Where two roof beams meet at a gazebo post, their mitred ends show, and the bolts there pull hard on soft cedar. We want a part that covers this corner from outside, ties the two ends together and takes the washers.

Measure from the lower outer corner of the beams. Both are 120 mm high and 30 mm thick, and run away at 90°. Their tips stop 1.5 mm short of the sharp corner, and their long edges are rounded to 2 mm. On each beam an M10 bolt and a 9.5 mm lag screw pass 100 mm from the corner, at heights of 30 and 90 mm, with 20 mm washers. The post behind ends 170 mm from the corner.

A beam can pull on its fasteners with 2.3 kN. Keep what hangs under the beams thin, because people walk there. It stands in the rain. 8,000 a year.

One folded sheet can do all three jobs. I take 1.5 mm mild steel, laser-cut, folded and powder-coated.

Two legs meet at a vertical bend and reach 173.5 mm along each beam, just past the post's inner edge. They are as high as the beams. The vertical bend has an inside radius of 1.5 mm, and the beams' tips stop short by just that much, so both legs lie flat on the wood.

Each leg has a flange that turns under its beam and reaches 27.5 mm in, so it stays within the 30 mm thickness. Together the flanges cover the mitre from below, all but a narrow slit, and cost 1.5 mm of headroom. They are cut back on a slant at the corner, and both start 3 mm, two thicknesses, from the vertical bend, so the three bends don't tear where they meet. The vertical bend must be pressed a little past 90° to spring back square, and each degree brings the flanges' inner tips 0.7 mm closer together. Slants that ended 27.5 mm from the corner would let the tips touch at 90° and clash beyond it. So each slant ends 1.5 mm further along its beam, 29 mm from the corner, which leaves 2.1 mm between the tips, room for three degrees.

Each leg has 11 mm holes at 30 and 90 mm, 100 mm from the corner. Both beam ends are then clamped under one piece of steel.

The part in CadQuery (millimetres):

```python
"""Corner cap. The origin is the lower outer corner of the beams."""

from math import sqrt
import cadquery as cq

POST = 140
BEAM_H = 120
BEAM_T = 30
BOLT_ROWS = 60
CORNER_CAP = 175
CAP_FLANGE = 26
CAP_T = 1.5
M10_HOLE = 11

leg, high = CORNER_CAP - 2 * CAP_T, BEAM_H - CAP_T
relief, lean = 2 * CAP_T, CAP_FLANGE - CAP_T  # the tips stay apart when the upright bend is pressed past 90°
end = CAP_T + leg
inner = CAP_T * (1 - sqrt(0.5))  # middles of the bend's arcs
outer = CAP_T * (1 - 2 * sqrt(0.5))
diagonal = (1, -1, 0)  # normal of the plane that swaps the two outer faces

# the two upright legs and the bend between them
part = (
    cq.Workplane("XY", origin=(0, 0, CAP_T))
    .moveTo(end, -CAP_T)
    .lineTo(CAP_T, -CAP_T)
    .threePointArc((outer, outer), (-CAP_T, CAP_T))
    .lineTo(-CAP_T, end)
    .lineTo(0, end)
    .lineTo(0, CAP_T)
    .threePointArc((inner, inner), (CAP_T, 0))
    .lineTo(end, 0)
    .close()
    .extrude(high)
)

# bottom flange with its bend, mitred at the corner
start = CAP_T + relief
depth = CAP_T + CAP_FLANGE
mitre = (
    cq.Workplane("XY")
    .polyline([(start, CAP_T), (start + lean, depth), (start, depth)])
    .close()
    .extrude(-CAP_T)
)
flange = (
    cq.Workplane("YZ", origin=(start, 0, 0))
    .moveTo(depth, -CAP_T)
    .lineTo(CAP_T, -CAP_T)
    .threePointArc((outer, outer), (-CAP_T, CAP_T))
    .lineTo(0, CAP_T)
    .threePointArc((inner, inner), (CAP_T, 0))
    .lineTo(depth, 0)
    .close()
    .extrude(end - start)
    .cut(mitre)
)
part = part.union(flange).union(flange.mirror(diagonal))

# through bolts and lag screws
holes = (
    cq.Workplane("XZ", origin=(POST / 2 + BEAM_T, 0, BEAM_H / 2))
    .rarray(1, BOLT_ROWS, 1, 2)
    .circle(M10_HOLE / 2)
    .extrude(2 * CAP_T, both=True)
)
result = part.cut(holes).cut(holes.mirror(diagonal))
```
